- A rocking arm on a transport robot turns on this pin, by about 4 degrees each way, slowly and for years.
- Datum: the outer face of the outer lug. Two steel lugs, each 5 mm thick with a reamed 12 mm bore, stand 42.6 mm apart.
- Between them the arm runs on two plain plastic bushes, 12 mm bore and 12 mm long, one 0.3 mm inside each lug.
- Worst load 1.4 kN down. The wheel sits outboard, so the outer bush alone can press with 1.7 kN.
- The pin goes in from the outside and must come out again for service. It must not wander out.
- Wet floors, no greasing. 400 a year.

The pin must run dry in plastic bushes near wet floors, so it is stainless 303, which turns well and needs no plating that could wear. It is turned, grooved and parted off in one chucking.

The shank is 11.97 mm, a running fit in the 12 mm bores. The outer bush's middle lies 8.8 mm from the lug's middle, so 1.7 kN bends the pin with at most 15 N m, about 89 MPa.

An 18 x 3 mm head stops it at the outer lug. At the other end a groove, 11.5 mm across and 1.1 wide, takes a standard circlip, so it comes out with one pair of pliers. The lugs span 52.6 mm and the groove starts at 53.4, so the clip still goes in if they are welded up to 0.8 mm too wide.

The shank is 57.8 mm long, which leaves 3.3 mm of metal behind the groove. A 1 mm chamfer leads it through the bushes.

The model, in CadQuery:

```python
"""Pivot pin."""

import cadquery as cq

PIN_D, PIN_FIT, PIN_HEAD, PIN_GROOVE = 12, 0.03, (18, 3), (11.5, 1.1)  # H8/f7; DIN 471 groove
BUSH_FLANGE = (20, 1)
SLEEVE_L = 40
LUG_T = 5
FORK = SLEEVE_L + 2 * BUSH_FLANGE[1] + 0.6  # between the lugs
PIN_GRIP = FORK + 2 * LUG_T + 0.8


def ring(bore, outside, low, high):
    return (
        cq.Workplane("XY")
        .workplane(offset=low)
        .circle(outside / 2)
        .circle(bore / 2)
        .extrude(high - low)
    )


PIN_L = PIN_GRIP + 4.4
EDGE = 0.5  # half the pin's lead-in

pin = (
    cq.Workplane("XY")
    .circle((PIN_D - PIN_FIT) / 2)
    .extrude(PIN_L)
    .faces(">Z")
    .edges()
    .chamfer(2 * EDGE)
)
pin = pin.union(cq.Workplane("XY").circle(PIN_HEAD[0] / 2).extrude(-PIN_HEAD[1]))
pin = pin.cut(ring(PIN_GROOVE[0], PIN_HEAD[0], PIN_GRIP, PIN_GRIP + PIN_GROOVE[1]))

result = pin
```
